At each end of its stroke, a 10 mm bore air piston must stop quietly against a cover, with 0.035 J of moving energy and 53.9 N of air thrust behind it. The stop sits on the piston's face round a 5.6 mm hub, held under a 6.2 mm bead that leaves it 1 mm of length, and meets a flat ring on the cover from 6.8 to 9.5 mm diameter. Air arrives inside that ring, round a 3.96 mm rod at one end, and must start the piston again from 0.15 MPa; two go into each cylinder, 40,000 a year, at up to 60 °C.

Only 1 mm of length is free, so the material has to give a good part of its thickness and recover. I choose TPU with a modulus of about 40 MPa, moulded as a ring 9 mm outside and 5.6 mm inside. It stretches 11% to pass the bead.

It meets the cover on about 22 mm², which makes it 880 N/mm stiff. Energy and thrust together press it in by 0.35 mm, at about 308 N. Heat will soften it, so this needs a test at 60 °C.

A plain ring would seal against the cover. At the rod's end, air would then push on only 24 of the piston's 66 mm². Four vents, 1.2 mm wide and 0.3 mm deep, let it spread across the whole face. At rest under full thrust the ring gives only 0.06 mm, so they stay open. The gate is on the rim between two vents.

The model, in FreeCAD:

```python
"""Bumper. Lies on the piston at z = 0; the vents face the cover."""

import FreeCAD as App
import Part
from FreeCAD import Vector

HUB_D = 5.6
BUMPER_D, BUMPER_T = 9, 1
VENTS, VENT_W, VENT_DEPTH = 4, 1.2, 0.3

bumper = Part.makeCylinder(BUMPER_D / 2, BUMPER_T).cut(Part.makeCylinder(HUB_D / 2, BUMPER_T))

vent_length = BUMPER_D - HUB_D
vent = Part.makeBox(
    vent_length,
    VENT_W,
    VENT_DEPTH,
    Vector((HUB_D + BUMPER_D) / 4 - vent_length / 2, -VENT_W / 2, BUMPER_T - VENT_DEPTH),
)
for i in range(VENTS):
    angle = 180 / VENTS + i * 360 / VENTS
    bumper = bumper.cut(vent.rotated(Vector(0, 0, 0), Vector(0, 0, 1), angle))

result = bumper
Part.show(result)
```
